This part hangs under a moving arm and pushes syringe plungers down. Heights are from the arm's underside at its lowest position.
- The arm is a 5 mm plate with a hole for one M4 screw from above.
- A plunger pushed home has its thumb plate, 25 across and finely ribbed, at -21. The syringe's rim is at -33 and must not be touched.
- The arm rises by 97. Filled plungers then pass under the tip with their tops at up to +53, or +62.5 if drawn out to the barrel's bead.
- Neighbouring plungers, also with 25 mm thumb plates, stand 28 from the one being pushed, and can lean 2 toward it.
- Push: 60 N, at most 100 N, and it may meet a finger.
- Drips of DMF and piperidine.
- One a machine, 25 a year.

The length must lie between 21 and 33 mm. At 32 mm the tip stops 1 mm above the syringe's rim and has 11 mm in reserve past a plunger that is home. With the arm raised it clears filled plungers by 97 - 32 - 53 = 12 mm, and one drawn out to the bead by 97 - 32 - 62.5 = 2.5 mm.

The foot is 22 mm across. To a neighbour's thumb plate that leaves 28 - 12.5 - 11 = 4.5 mm, or 2.5 mm if the neighbour leans. Its flat face spreads 100 N over the ribs' tops at about 1.4 MPa.

Acetal suits this: it stands the drips, slides on the ribs without marking them, and is kinder to a finger than metal. The tip is turned from black rod and parted off, and the pressing face is finished in a collet, with its edge broken by 0.5 mm. An M4 thread 12 mm deep takes the screw. Above the 10 mm high foot the body blends at a radius of 9 mm into a neck of 19 mm.

The model, in CadQuery:

```python
"""Presser tip. Its pressing face is at z = 0, and the arm's underside at z = 32."""

import math
import cadquery as cq

PITCH = {2.5: 0.45, 3: 0.5, 4: 0.7, 5: 0.8, 6: 1.0}
TIP_H = 32
TIP_D = 22
TIP_NECK_D = 19
TIP_FOOT_H = 10
TIP_FLARE_R = 9
TIP_THREAD = 12


def tapped(part, d, depth, pitch=None):
    """A blind thread in the middle of the top; its core hole goes three pitches deeper."""
    pitch = pitch or PITCH[d]
    part = part.faces(">Z").workplane(origin=(0, 0, 0)).hole(d, depth)
    return part.faces(">Z").workplane(origin=(0, 0, 0)).hole(d - pitch, depth + 3 * pitch)


TIP_FLARE_H = math.sqrt(TIP_FLARE_R ** 2 - (TIP_FLARE_R - (TIP_D - TIP_NECK_D) / 2) ** 2)

tip = (
    cq.Workplane("XZ")
    .moveTo(0, TIP_H)
    .lineTo(TIP_NECK_D / 2, TIP_H)
    .lineTo(TIP_NECK_D / 2, TIP_FOOT_H + TIP_FLARE_H)
    .tangentArcPoint((TIP_D / 2, TIP_FOOT_H), relative=False)
    .lineTo(TIP_D / 2, 0.5)
    .lineTo(TIP_D / 2 - 0.5, 0)
    .lineTo(0, 0)
    .close()
    .revolve(360, (0, 0, 0), (0, 1, 0))
)

result = tapped(tip, 4, TIP_THREAD)
```
